The front of a poultry rover is a shallow vee of two flat faces that nudge sitting birds aside; this panel is one of them, and twenty are needed a year. Lengths run outward from the vee's middle and heights from the laser scanner's beam, which is 8 mm high and must pass from the middle out to 230 mm. The face must reach at least 58 mm below the beam and 42 above it. A separate wing carries on from 265 mm. Two ribs, 26 mm wide, support the panel from behind at 65 and 250 mm, with M4 screws at heights −14, 14 and 48. The wing's 6 mm lap lies between the panel and the outer rib, and one more M4 screw, at 250 mm and −48, below that rib, holds lap and panel together. Nothing may stick out toward the birds. A post may press with 200 N anywhere between the ribs. Litter, damp and ammonia are constant.

Twenty a year don't pay for a mould, so the panel is printed in PETG, which stands damp and thin ammonia vapour. It lies on its back, so bending runs along the layers and the shallow honeycomb on the face needs no support.

It is 136 mm high and 7 mm thick. An 11 mm slot for the beam runs from the middle to 235 mm and leaves two arms of 62.5 mm. With 200 N midway between ribs 185 mm apart, one arm alone sees 200 × 185 / 4 = 9.3 N m. Less the 0.6 mm honeycomb, that is 22 MPa, about half of PETG's strength.

The screws come from behind into threaded inserts, in holes 5 mm deep, so the face stays closed with at least 1.4 mm over them. I put holes at ±14 and ±48 on both rib lines. Panel and slot are then alike above and below the beam, and one part, turned upside down, serves left and right.

CAD program (CadQuery, mm):

```python
"""Bumper panel. Half of the bumper's face, alike above and below the scanner's slot so that it serves both sides. It is screwed from behind."""

import math
import cadquery as cq

BUMPER_H = 136
BUMPER_T = 7
PANEL_L, SEAM, SCAN_SLOT = 265, 0.2, (235, 11)
WING_T = 6
CELL, CELL_RIB, CELL_DEPTH = 11, 1.6, 0.6  # honeycomb on the front
CELL_FIELDS = ((5, SCAN_SLOT[0]), (246, PANEL_L))  # plain strips lie at the middle and at the slot's end
INNER_RIB, OUTER_RIB = (65, 0), (250, WING_T)  # along the panel and behind it
RIB_SCREW_Z, LAP_SCREW_Z = (-14, 14, 48), -48  # from the bumper's middle
INSERT_D = 5
INSERT_HOLE = 5
FACE_HOLES = (*RIB_SCREW_Z, LAP_SCREW_Z)

FLAT = (CELL - CELL_RIB) / 2  # from a cell's middle to its flats
CORNER = FLAT / math.cos(math.radians(30))
HALF_CELL = [(0, -FLAT), (CORNER / 2, -FLAT), (CORNER, 0), (CORNER / 2, FLAT), (0, FLAT)]
WHOLE_CELL = [(CORNER * math.cos(math.radians(a)), CORNER * math.sin(math.radians(a))) for a in range(0, 360, 60)]
SLOT_CELL = [(-1.1 * CORNER, -0.2 * FLAT), (1.1 * CORNER, -0.2 * FLAT), (CORNER / 2, FLAT), (-CORNER / 2, FLAT)]  # runs out into the slot


def turned(outline):
    """The outline turned by half a turn."""
    return [(-x, -y) for x, y in outline]


def honeycomb(start, stop):
    """The cells of the bumper's face between two places along it; half cells end the field."""
    columns, rows = round((stop - start) / (CELL * math.cos(math.radians(30)))), int(BUMPER_H / CELL)
    cells = []
    for i in range(columns + 1):
        for j in range(-rows, rows + 1):
            if (i + j) % 2:
                continue
            if i == 0:
                outline = HALF_CELL
            elif i == columns and stop < PANEL_L:
                outline = turned(HALF_CELL)
            elif abs(j) == 1 and stop <= SCAN_SLOT[0]:
                outline = SLOT_CELL if j > 0 else turned(SLOT_CELL)
            else:
                outline = WHOLE_CELL
            place = (start + (stop - start) * i / columns, j * CELL / 2, BUMPER_T - CELL_DEPTH)
            cells.append(cq.Workplane("XY", origin=place).polyline(outline).close().extrude(2 * CELL_DEPTH).val())
    return cells


slot = cq.Workplane("XY").box(2 * SCAN_SLOT[0], SCAN_SLOT[1], 4 * BUMPER_T).edges("|Z").fillet(2)
inserts = (
    cq.Workplane("XY")
    .pushPoints([(along, y) for along, _ in (INNER_RIB, OUTER_RIB) for y in FACE_HOLES])
    .circle(INSERT_D / 2)
    .extrude(INSERT_HOLE)
)

panel = (
    cq.Workplane("XY", origin=(SEAM, 0, 0))
    .box(PANEL_L - SEAM, BUMPER_H, BUMPER_T, centered=(False, True, False))
    .cut(slot)
    .cut(inserts)
    .cut(cq.Compound.makeCompound([cell for field in CELL_FIELDS for cell in honeycomb(*field)]))
)

result = panel
```
